Filtered air has to get from the robot's bin into its blower, and the blower has to be held down. One part should do both.

Datum: blower axis, at the blower's top face; x points rearward, y to the robot's right. The blower is 52 mm across and has a 24 mm eye. A foam ring, 38 mm outside, lies on it and should be squeezed to 2 mm. Two screw posts end at z 2, at (0, 29.6) and (13, −28.5), for 2.9 mm screws. The bin's wall stands at x 33 when the bin is in, with an opening 26 wide and 11 high centred at y 1, z 12.5. A 5 mm foam frame, 36 × 20 mm, seals against it. The deck above is at z 26.8.

Suction reaches 3,000 Pa. The bin slides in and out along x. Quantity: 50,000 a year.

Two foam faces set the ends. The underside sits on the posts at z 2, so the ring over the blower's eye is squeezed to its 2 mm, and the blower is pressed down without rigid contact. The other end stops 3 mm short of the bin's wall and is 36.8 × 21 mm outside, so the foam frame doesn't stick out past it. Only a rim about 2 mm wide carries the frame, though: it backs 1.7 mm of the foam at each side and 1.4 mm above and below. The frame must be glued on centrally, or the seal gets narrower still on one side.

Between them runs a flat passage, 32.6 × 17.2 mm at the mouth and about 31.6 × 16.2 at the far end. That's at least 510 mm², more than the eye's 452, so the duct isn't the narrow place. Its closed end is rounded in plan, to follow the eye below it.

Suction on the roof is only about 50 × 37 × 0.003 = 5.5 N, so walls near 2 mm of ABS do. It's injection moulded, with one slide that draws the passage out toward the bin. A 2 mm foot plate runs out to both screws. The top ends at z 23, under the deck.

CAD program (CadQuery, mm):

```python
"""Fan duct. Leads the filtered air from the bin to the blower's eye, and clamps the blower.
The origin lies on the floor under the robot's centre: the brief's datum is at (65, -102, 45) here, with the same axes."""

import math
import cadquery as cq

DRAFT = 0.6
LARGE = (2.9, 2.3, 3.2, 6.0)


def toward(start, length, angle):
    return start[0] + length * math.cos(math.radians(angle)), start[1] + length * math.sin(math.radians(angle))


FAN_AT = (65, -102)
FAN_INLET = 24
DUCT_Z, DUCT_TOP, DUCT_END, DUCT_SCREWS = 47, 68, 95, [(65, -72.4), (78, -130.5)]


def hull(plane, *circles):
    """The taut outline round (centre, radius) circles that are given anticlockwise."""
    ways = []
    for (a, r), (b, s) in zip(circles, circles[1:] + circles[:1]):
        ways.append(math.degrees(math.atan2(b[1] - a[1], b[0] - a[0]) - math.acos((r - s) / math.dist(a, b))))
    outline = plane.moveTo(*toward(*circles[0], ways[-1]))
    for k, (at, r) in enumerate(circles):
        start, sweep = ways[k - 1], (ways[k] - ways[k - 1]) % 360
        outline = outline.threePointArc(toward(at, r, start + sweep / 2), toward(at, r, ways[k]))
        outline = outline.lineTo(*toward(*circles[(k + 1) % len(circles)], ways[k]))
    return outline.close()


def duct_room():
    x, y = FAN_AT
    passage = (
        cq.Workplane("ZY", origin=(DUCT_END, y + 1, (DUCT_Z + DUCT_TOP) / 2))
        .placeSketch(cq.Sketch().rect(DUCT_TOP - DUCT_Z - 3.8, 32.6).vertices().fillet(1))
        .extrude(DUCT_END - (x - 20), taper=DRAFT)
    )
    room = (
        cq.Workplane("XY", origin=(x - 17.8, y - 15.6, 0))
        .box(DUCT_END + 1 - (x - 17.8), 33.2, 80, centered=False)
        .edges("|Z and <X")
        .fillet(13)
    )
    return passage.intersect(room)


x, y = FAN_AT
body = (
    cq.Workplane("XY", origin=((x - 20 + DUCT_END) / 2, y + 1, DUCT_Z))
    .placeSketch(cq.Sketch().rect(DUCT_END - (x - 20), 36.8).vertices("<X").fillet(15))
    .extrude(DUCT_TOP - DUCT_Z, taper=DRAFT)
)
floor = cq.Workplane("XY", origin=(0, 0, DUCT_Z))
plate = hull(floor, (DUCT_SCREWS[1], 3.6), ((x, y), 20.5), (DUCT_SCREWS[0], 3), ((x, y), 20.5)).extrude(2)
inlet = cq.Workplane("XY", origin=(x, y, DUCT_Z)).circle(FAN_INLET / 2).extrude(3)
screws = cq.Workplane("XY", origin=(0, 0, DUCT_Z)).pushPoints(DUCT_SCREWS).circle(LARGE[2] / 2).extrude(3)

result = body.union(plate).cut(duct_room()).cut(inlet).cut(screws)
```
